Three underwater survey cameras must keep their places relative to each other. Yours is the one part that joins them.

Datum: middle camera's axis on your front face, x across, y up, mm.
- Housings at x = −156, 0 and 156, each 130 in diameter. A 147.6 collar seats on your front face, with M3 threads at radius 69.8, at 60°, 120°, 240° and 300°.
- Two arms carry the head from behind: x = ±250, 26 thick, 76 high, M6 threads at y = ±22.
- A plastic cover plate rides on your front face on twelve shoulder screws (M5, thread ending 9.5 deep), at ±60 and ±70 from each camera's axis.
- Foam blocks lie against the back.
- Lamp flanges, 118 across, sit in your layer at (±262, ±124).

Each camera unit weighs about 8 kg with the foam block that hangs on it, its centre 100 behind your front face. The outer cameras' distance may change by 0.5 mm between 30 °C and 2 °C. Sea water; ten a year.

Temperature rules out plastic: HDPE would move about 1.3 mm over 312 mm and 28 K. Aluminium moves 312 × 28 × 0.000023 = 0.2 mm.

One flat 12 mm plate of 6061-T6 does the whole job, cut by laser, with no joint between cameras that could shift. Each camera's weight twists it with 8 × 9.81 × 0.1 = 7.8 N m. Beside the outer bores half of the middle camera's twist adds to that: 12 N m on two strips 35.5 mm wide, or 12,000 / (0.267 × 71 × 12²) = 4.4 MPa, where 0.267 is the factor for strips three times as wide as thick.

The outline is three discs of 101 mm radius, which leave 9 mm beyond the cover's screw centres, and a bar 82 mm high that reaches the arms. Cut-outs of 63 mm radius clear the lamp flanges by 4 mm. The bores are 131 mm.

Both faces stay flat: the M3 screws are sunk in the back, the M6 in the front. The M5 threads go right through. All profile edges get a 0.4 mm chamfer, and the plate is anodised black against the sea.

CAD program (FreeCAD, mm):

```python
"""Head yoke. The origin is on the middle camera's axis in the back face; z points forward, and the front face is at z = 12."""

import FreeCAD as App
import Part
from FreeCAD import Vector
from math import cos, radians, sin

SHEET = 20
SKID_HALF = 310
SKID_INSIDE = SKID_HALF - SHEET
CAMERA_PITCH, CAMERA_LOBE, CAMERA_SCREW = 156, 105, (60, 70)
LAMP_X = 262
LAMP_Z = 124
PLATE_WAIST = 270
YOKE_T = 12  # it alone holds the three cameras to each other
CHEEK_X = SKID_INSIDE - SHEET
ARM_T, ARM_R, ARM_SCREW = 26, 38, 22
CHEEK_PLATE_T = 5
FRICTION_T = 2
CAMERA_XS = (-CAMERA_PITCH, 0, CAMERA_PITCH)
CORNERS = ((1, 1), (1, -1), (-1, 1), (-1, -1))
CAMERA_D = 130
COLLAR_SCREW_R = 69.8
LAMP_FLANGE_D = 118
EDGE_BREAK = 0.4
CLEARANCE = {3: 3.4, 6: 6.6}
UP, DOWN = Vector(0, 0, 1), Vector(0, 0, -1)


def polar(r, angle):
    return r * cos(radians(angle)), r * sin(radians(angle))


def face_rims(part):
    """The outlines of the plate's lower and upper faces."""
    return [e for e in part.Edges if min(abs(e.CenterOfMass.z), abs(e.CenterOfMass.z - YOKE_T)) < 0.01]


def through(at, way, d):
    return Part.makeCylinder(d / 2, YOKE_T + 1, at - way * 0.5, way)


def clear(at, way, thread):
    """A countersunk clearance hole."""
    d = CLEARANCE[thread]
    sink = round(2.24 * thread, 2)  # across the countersink
    cone = Part.makeCone(sink / 2, d / 4, sink / 2 - d / 4, at, way)
    return through(at, way, d).fuse(cone)


CAMERA_SCREWS = [(x + a * CAMERA_SCREW[0], b * CAMERA_SCREW[1]) for x in CAMERA_XS for a, b in CORNERS]
ARM_X = CHEEK_X - CHEEK_PLATE_T - FRICTION_T - ARM_T / 2
COLLAR_SCREWS = [polar(COLLAR_SCREW_R, t) for t in (60, 120, 240, 300)]


def make_head_yoke():
    length, width = 2 * PLATE_WAIST - 2, 2 * ARM_R + 6
    waist = Part.makeBox(length, width, YOKE_T, Vector(-length / 2, -width / 2, 0))
    uprights = [e for e in waist.Edges if abs(e.CenterOfMass.z - YOKE_T / 2) < 0.01]
    waist = waist.makeFillet(5, uprights)
    lobes = [Part.makeCylinder(CAMERA_LOBE - 4, YOKE_T, Vector(x, 0, 0)) for x in CAMERA_XS]
    yoke = waist.multiFuse(lobes).removeSplitter()

    openings = [Part.makeCylinder(LAMP_FLANGE_D / 2 + 4, YOKE_T + 2, Vector(a * LAMP_X, b * LAMP_Z, -1)) for a, b in CORNERS]
    openings += [Part.makeCylinder(CAMERA_D / 2 + 0.5, YOKE_T + 2, Vector(x, 0, -1)) for x in CAMERA_XS]
    yoke = yoke.cut(openings).removeSplitter()
    yoke = yoke.makeChamfer(EDGE_BREAK, face_rims(yoke))

    holes = [through(Vector(x, y, YOKE_T), DOWN, 5) for x, y in CAMERA_SCREWS]
    holes += [clear(Vector(x + u, v, 0), UP, 3) for x in CAMERA_XS for u, v in COLLAR_SCREWS]
    holes += [clear(Vector(a * ARM_X, b * ARM_SCREW, YOKE_T), DOWN, 6) for a, b in CORNERS]
    return yoke.cut(holes)


result = make_head_yoke()
Part.show(result)
```
